One leg of a torsion spring pulls on the lever of a hand-held gauge through this stud. Measure from the lever's back face.

The lever is 3 mm aluminium with a 5 mm hole. Another plate passes 1.1 mm in front of it, so the stud may not stand out there. The spring leg is straight 2 mm wire. It crosses the stud at right angles, with its centre 3.7 mm behind the datum, and pushes sideways with up to 28 N. It shifts a little as the lever swings through 32.5 degrees and must not slip off either way. It has to be sprung into place by hand at assembly. The workshop is indoor, with oil and damp hands. We build 3,000 gauges a year, with one stud each.

A groove round the stud holds the leg from both sides and needs no aligning when the stud goes in. It is 2.4 mm wide for the 2 mm wire, centred 3.7 mm from the lever, with a 5 mm floor. The rims are 7.5 mm across, so the leg sits 1.25 mm deep and can still be sprung over the end.

The stud is turned from stainless 304 in one chucking. Its 3 mm shank is knurled on 5.02 mm and pressed in flush, with the 7.5 mm shoulder as a stop.

Pressing loads the stud more than the spring does. An estimated 3 kN through the 19.6 mm² neck of the groove is about 150 MPa.

CAD program (CadQuery, mm):

```python
"""Lever stud."""

import cadquery as cq

PLATE = 3
EDGE = 0.3
STUD_HOLE = 5
KNURL_D = STUD_HOLE + 0.02  # as turned; the knurl raises crests that bite into the plate
STUD_D, STUD_L, GROOVE_D, GROOVE_W, GROOVE_AT = 7.5, 6.5, 5, 2.4, 3.7  # the groove's middle lies on the spring leg's centre


def turned(*profile):
    """A solid about z from its corners (diameter, z)."""
    points = [(0, profile[0][1]), *[(d / 2, z) for d, z in profile], (0, profile[-1][1])]
    return cq.Workplane("XZ").polyline(points).close().revolve(360, (0, 0, 0), (0, 1, 0))


def end(d, z):
    """A chamfered top end."""
    return [(d, z - EDGE), (d - 2 * EDGE, z)]


def shank(d, length):
    """A shank under a shoulder at z = 0, with a lead-in."""
    return [(d - 2 * EDGE, -length), (d, EDGE - length), (d, 0)]


low, high = GROOVE_AT - GROOVE_W / 2, GROOVE_AT + GROOVE_W / 2

result = turned(*shank(KNURL_D, PLATE), (STUD_D, 0), (STUD_D, low), (GROOVE_D, low), (GROOVE_D, high), (STUD_D, high), *end(STUD_D, STUD_L))
```
